Inside a drone's outrunner motor, one fixed piece holds the stator and the shaft's bearings on the motor housing. Heights count up from the housing's seat, a round recess 42.2 mm across and 1 mm deep, with four M3 screws from below on a 17.5 mm radius. The stator has a 28 mm bore and stands from 7 to 22 mm; its windings hang down to 4.2 mm, outside a circle of 43.6 mm. Two 10 × 22 × 6 mm bearings sit at 0 to 6 and 20 to 26 mm, with a spacer between their outer rings. The rotor turns close above: a recess 32 mm wide leaves room up to 28.5 mm, save for a 13 mm hub in its middle that comes down to the upper bearing's inner ring, at 26 mm. The shaft pulls upward with 120 N through the bearings, and the stator's reaction is up to 3 N m. The number needed is 3,000 a year.

Bearings and stator must share one axis, or the air gap varies as the rotor turns. Every functional surface is round, so I turn the piece from 6061-T6 bar with the flange outward, and finish both bearing seats and, behind the flange, the stator's seat in one set-up. The aluminium also leads heat from the windings to the housing.

Between the 22 mm bearing bore and the stator's seat lies a 3 mm wall. The seat is 27.95 mm, which leaves a thin film for adhesive. On 28 × 15 mm of bond, 3 N m makes 3 / 0.014 = 214 N, or 0.16 MPa.

A lip with a 19 mm opening closes the bore above the upper bearing. The upward pull passes through the bearings' outer rings and the spacer into this lip, so no press fit has to hold it. The top ends at 27.5 mm, 1 mm below the rotor.

The flange is 42 mm across, to centre in the recess, and 6 mm thick, so the four M3 threads go right through it.

The model, in build123d:

```python
"""Carrier. The housing's seat lies at z = 14, so heights here are 14 mm more than those counted from the seat."""

import math
from build123d import *

PITCH = {3: 0.5, 4: 0.7, 5: 0.8}


def polar(angle, along, across=0):
    c, s = math.cos(math.radians(angle)), math.sin(math.radians(angle))
    return (along * c - across * s, along * s + across * c)


def slope(angle):
    return math.tan(math.radians(angle))


CARRIER_Z, CARRIER_D, CARRIER_FLANGE, CARRIER_TOP = 14, 42, 6, 41.5
MOTOR_SCREWS = [polar(45 + 90 * k, 17.5) for k in range(4)]
BEARING_D = 22
BEARING_W = 6
LIP_D = 19
UPPER_BEARING_Z = 34
STATOR_BORE = 28
STATOR_Z = 21


def outline(corners, inset=0, round_to=0):
    """A closed wire through corners (x, y) or (x, y, radius), moved in by inset: one size, or one for each edge. round_to gives all corners that radius."""
    n, points = len(corners), [Vector(c[0], c[1]) for c in corners]
    insets = inset if isinstance(inset, list) else [inset] * n
    hand = math.copysign(1, sum(points[k - 1].cross(points[k]).Z for k in range(n)))
    ways = [(points[(k + 1) % n] - points[k]).normalized() for k in range(n)]
    bends = []
    for k in range(n):
        a, b, da, db = ways[k - 1], ways[k], insets[k - 1], insets[k]
        sine = a.cross(b).Z
        corner = points[k] + (b * da - a * db) * (hand / sine)
        radius = corners[k][2] if len(corners[k]) > 2 else 0
        if not (radius or round_to):
            bends.append((corner,))
            continue
        radius = round_to or max(radius - min(da, db) * hand * math.copysign(1, sine), 0.5)
        half = math.acos(a.dot(b)) / 2
        run = radius * math.tan(half)
        bends.append((corner - a * run, corner + (b - a).normalized() * (radius / math.cos(half) - radius), corner + b * run))
    edges = []
    for bend, following in zip(bends, bends[1:] + bends[:1]):
        edges += [Edge.make_three_point_arc(*bend)] if len(bend) == 3 else []
        edges += [Edge.make_line(bend[-1], following[0])] if (bend[-1] - following[0]).length > 1e-6 else []
    return Wire(edges)


def lathed(profile, on=Plane.XY, angle=360):
    """A profile of (radius, height) revolved about the plane's normal."""
    return Solid.revolve(Face(on.location * (Plane.XZ * outline(profile))), angle, Axis(on.origin, on.z_dir))


def turned(profile, on=Plane.XY, angle=360, mode=Mode.ADD):
    add(lathed(profile, on, angle), mode=mode)


def hole(at, along, d, depth, tap=None, **more):
    """A hole that is drilled in a jig. Tapped: d is the thread, tap its depth."""
    at, along = [round(v, 3) for v in at], [round(v, 5) for v in Vector(along).normalized()]
    return dict(at=at, along=along, d=d - PITCH[d] if tap else d, depth=depth, **(dict(tap=d, tap_depth=tap) if tap else {}), **more)


def drill(holes):
    """Cuts such holes, with the drill's point."""
    cuts = []
    for h in holes:
        r, deep, thread = h.get("ream", h["d"]) / 2, h["depth"], h.get("tap_depth", 0)
        mouth = [(h["tap"] / 2, 0), (h["tap"] / 2, thread), (r, thread)] if thread else [(r, 0)]
        cuts.append(lathed([(0, 0), *mouth, (r, deep), (0, deep + r * slope(31))], Plane(h["at"], z_dir=h["along"])))
    add(cuts, mode=Mode.SUBTRACT)


def carrier_holes():
    return [hole((*s, CARRIER_Z), (0, 0, 1), 3, CARRIER_FLANGE + 3, tap=CARRIER_FLANGE + 1.5) for s in MOTOR_SCREWS]


flange, seat, lip = CARRIER_Z + CARRIER_FLANGE, STATOR_BORE / 2 - 0.025, UPPER_BEARING_Z + BEARING_W
with BuildPart() as p:
    turned([(BEARING_D / 2 + 0.3, CARRIER_Z), (CARRIER_D / 2, CARRIER_Z), (CARRIER_D / 2, flange), (seat + 1, flange), (seat + 1, STATOR_Z), (seat, STATOR_Z),
            (seat, CARRIER_TOP - 0.5), (seat - 0.5, CARRIER_TOP), (LIP_D / 2, CARRIER_TOP), (LIP_D / 2, lip), (BEARING_D / 2, lip), (BEARING_D / 2, CARRIER_Z + 0.3)])
    drill(carrier_holes())

result = p.part
```
